- Toothed pulley for the belt drives of a robot's forearm and wrist; one part serves five shafts.
- Belt: 5 mm pitch, round teeth, 8 mm wide. The ratios need 24 teeth.
- Shaft: 14 mm, 11.5 mm long from its shoulder, with a 5 mm key that stands 2 mm proud over 10 mm, round ends included. The shaft's end is tapped M5.
- A separate 43 mm steel flange is screwed on at the shaft's end; it closes that side and clamps the pulley.
- Behind the shoulder: on one shaft a fixed face stands 1 mm ahead of the shoulder, with a 24 mm hole round the shaft.
- Torque: 3.8 Nm peak, reversing, at up to 5000 rpm.
- 2000 a year.

Low inertia matters at 5000 rpm, so I use 6061-T6, turned, with milled teeth and a broached keyway. The key presses on the bore's keyway with 3.8 Nm / 8 mm = 475 N. Over 2 × 5 mm of straight flank that is 48 MPa, which the alloy bears.

The toothed face is 8.5 mm wide for the 8 mm belt. Only the inner side has a rim, 43 mm across and 1.5 mm thick. The other end stays open, so the cutter runs out freely and the belt slides on before the steel flange closes it.

A hub, 23 mm across and 2 mm long, enters the 24 mm hole and holds the rim 1 mm clear of the fixed face. The total length is 12 mm, half a millimetre more than the shaft, so the end screw clamps the pulley and not the shaft's end.

The model, in build123d:

```python
"""Pulley."""

import math
from functools import cache
from typing import NamedTuple
from build123d import *

LEAD_IN = 0.5


class Servo(NamedTuple):
    """An AC servo with brake and absolute encoder. z = 0 is its flange face, the shaft points to +z, the sockets to +x."""
    frame: float
    flange: float
    pilot: float
    pilot_length: float
    pcd: float
    screw: int
    shaft: float
    shaft_length: float
    shoulder: float
    key: float
    end_screw: int
    stator_end: float
    brake_end: float
    length: float
    cap: float


SERVO_200 = Servo(60, 7, 50, 3, 70, 4, 14, 15.5, 4, 5, 5, 50, 78, 98, 48)  # a short-bodied series, its shaft cut to order
BELT_PITCH = 5
PITCH_LINE = 0.57
GROOVE_R = 1.6
GROOVE_DEEP = 2.2
PULLEY_TEETH, HOLLOW_TEETH = 24, 36
PULLEY_HUB, PULLEY_HUB_LENGTH, PULLEY_FLANGE, PULLEY_RIM, PULLEY_FACE = 23, 2, 43, 1.5, 8.5
PULLEY_LENGTH = PULLEY_HUB_LENGTH + PULLEY_RIM + PULLEY_FACE


def polygon(*corners):
    """A face through (x, y) corners; (x, y, r) is rounded."""
    spots, bends = [Vector(*c[:2]) for c in corners], []
    for k, (corner, here) in enumerate(zip(corners, spots)):
        if len(corner) == 2:
            bends.append((here,))
            continue
        back, on = (spots[k - 1] - here).normalized(), (spots[(k + 1) % len(spots)] - here).normalized()
        half, r = math.acos(back.dot(on)) / 2, corner[2]
        leg = r / math.tan(half)
        bends.append((here + back * leg, here + (back + on).normalized() * (r / math.sin(half) - r), here + on * leg))
    return joined(bends)


def tangents(circles):
    """Where a band that is laid anticlockwise round (x, y, r) circles meets and leaves each; a negative r presses from outside."""
    normals = []
    for (x0, y0, r0), (x1, y1, r1) in zip(circles, [*circles[1:], circles[0]]):
        normals.append(math.atan2(y1 - y0, x1 - x0) - math.acos((r0 - r1) / math.hypot(x1 - x0, y1 - y0)))
    bends = []
    for k, (x, y, r) in enumerate(circles):
        first = normals[k - 1]
        sweep = (normals[k] - first) % math.tau - (math.tau if r < 0 else 0)
        bends.append(tuple(Vector(x + r * math.cos(first + sweep * t), y + r * math.sin(first + sweep * t)) for t in (0, 0.5, 1)))
    return bends


def wrap(circles, grow=0.0):
    """The face inside that band, grown all round."""
    return joined(tangents([(x, y, r + grow) for x, y, r in circles]))


def joined(bends):
    edges = []
    for bend, following in zip(bends, [*bends[1:], bends[0]]):
        if len(bend) == 3:
            edges.append(Edge.make_three_point_arc(*bend))
        if (following[0] - bend[-1]).length > 1e-6:
            edges.append(Edge.make_line(bend[-1], following[0]))
    face = Face(Wire(edges))
    return face if face.normal_at().Z > 0 else -face


def oblong(x0, y0, x1, y1, r=None):
    return polygon(*[(x, y, r) if r else (x, y) for x, y in ((x0, y0), (x1, y0), (x1, y1), (x0, y1))])


def turn(profile, at=Plane.XY, mode=Mode.ADD):
    """Revolves (radius, height) corners about the normal of a plane."""
    revolve(at.location * (Plane.XZ * polygon(*profile)), Axis(at.origin, at.z_dir), mode=mode)


def pitch_r(teeth):
    return teeth * BELT_PITCH / math.tau


def stepped(*steps, edge=LEAD_IN, inside=False):
    """A profile through (diameter, from, to) steps, with its edges broken."""
    points, way = [], -1 if inside else 1
    for k, (d, low, high) in enumerate(steps):
        r = d / 2
        if k == 0 or way * (d - steps[k - 1][0]) > 2 * edge:
            points += [(r - way * edge, low), (r, low + edge)]
        else:
            points.append((r, low))
        if k == len(steps) - 1 or way * (d - steps[k + 1][0]) > 2 * edge:
            points += [(r, high - edge), (r - way * edge, high)]
        else:
            points.append((r, high))
    return points


def round_body(outside, inside=None):
    turn([*outside, *(inside or [(0, outside[0][1]), (0, outside[-1][1])])[::-1]])


PULLEY_R, HOLLOW_R = (pitch_r(teeth) - PITCH_LINE for teeth in (PULLEY_TEETH, HOLLOW_TEETH))
PULLEY = (stepped((PULLEY_HUB, 0, PULLEY_HUB_LENGTH), (PULLEY_FLANGE, PULLEY_HUB_LENGTH, PULLEY_HUB_LENGTH + PULLEY_RIM), (2 * PULLEY_R, PULLEY_HUB_LENGTH + PULLEY_RIM, PULLEY_LENGTH), edge=0.3),
          stepped((SERVO_200.shaft, 0, PULLEY_LENGTH), edge=0.3, inside=True))


def keyway_end(servo):
    return servo.shaft / 2 + 0.4 * servo.key + 0.3


def groove(radius):
    """One tooth space of a pulley, on +x."""
    return wrap([(radius - GROOVE_DEEP + GROOVE_R, 0, GROOVE_R), (radius + 3, 0, GROOVE_R)])


def cut_teeth(radius, teeth, low, high):
    extrude(Sketch([Pos(0, 0, low) * Rot(0, 0, 360 * k / teeth) * groove(radius) for k in range(teeth)]), high - low, mode=Mode.SUBTRACT)


@cache
def make_pulley():
    with BuildPart() as pulley:
        round_body(*PULLEY)
        cut_teeth(PULLEY_R, PULLEY_TEETH, PULLEY_LENGTH - PULLEY_FACE, PULLEY_LENGTH)
        extrude(oblong(0, -SERVO_200.key / 2, keyway_end(SERVO_200), SERVO_200.key / 2), PULLEY_LENGTH, mode=Mode.SUBTRACT)
    return pulley.part


result = make_pulley()
```
